A 320 mm dial turns on a flat needle cage of 260 x 290 x 4 mm, and we need the still track under that cage, 600 a year, to sit in a grey iron housing. From the floor of the housing's seat, which is 294 mm across and open inside 256 mm, the dial's own track lies 8 mm up, its 252 mm hub turns inside the opening, and grease enters through the wall at 9 mm; the cage has to stay centred, and its grease should stay round the needles and not run straight down into the oil below. The 81 needles, 4 mm thick and 11 mm long, bring 15 kN spread all round, or about 16 kN on one side when the dial is tilted.

Iron is too soft for needles. If ten of them carry the 16 kN of a tilted dial, the contact sees about 1,630 MPa, so the race is 100Cr6, turned, hardened to 60 HRC and ground.

The cage takes 4 of the 8 mm under the dial's track, which leaves 4 mm for the race. That is thin, but the seat's floor backs it over its whole width, from 256 to 294 mm. The rim is 0.08 mm over the seat, so the race is pressed in and can't creep round. Chamfers of 0.6 mm lead it in.

A dam 2 mm wide stands 3.5 mm high along the inner edge. Its 260 mm outside centres the cage, and it makes a trough that holds the grease. It ends 0.5 mm below the turning dial, and surplus grease can leave through that gap. The bore of 256 mm clears the dial's hub by 2 mm all round.

CAD program (FreeCAD, mm):

```python
"""Thrust race."""

import math

import FreeCAD as App
import Part
from FreeCAD import Vector

RACE_D = 294
RACE_BORE = 256
RACE_T = 4
RACE_EDGE = 0.6
RACE_PRESS = 0.08
RACE_DAM_D, RACE_DAM_H = 260, 3.5  # centres the cage, and makes a trough that holds its grease
ROOT_R = 0.6  # a turned inside corner

RACE_RIM, RACE_H = (RACE_D + RACE_PRESS) / 2, RACE_T + RACE_DAM_H
RACE_LINE = [(RACE_DAM_D / 2 + ROOT_R, RACE_T), (RACE_RIM - RACE_EDGE, RACE_T), (RACE_RIM, RACE_T - RACE_EDGE),
             (RACE_RIM, RACE_EDGE), (RACE_RIM - RACE_EDGE, 0), (RACE_BORE / 2, 0), (RACE_BORE / 2, RACE_H),
             (RACE_DAM_D / 2 - RACE_EDGE, RACE_H), (RACE_DAM_D / 2, RACE_H - RACE_EDGE),
             (RACE_DAM_D / 2, RACE_T + ROOT_R)]  # (radius, height), to be revolved

line = Part.makePolygon([Vector(r, 0, z) for r, z in RACE_LINE])
root_mid = ROOT_R * (1 - math.sqrt(0.5))
root = Part.Arc(Vector(RACE_DAM_D / 2, 0, RACE_T + ROOT_R),
                Vector(RACE_DAM_D / 2 + root_mid, 0, RACE_T + root_mid),
                Vector(RACE_DAM_D / 2 + ROOT_R, 0, RACE_T)).toShape()
profile = Part.Face(Part.Wire(line.Edges + [root]))

race = profile.revolve(Vector(0, 0, 0), Vector(0, 0, 1), 360)

result = race
Part.show(result)
```
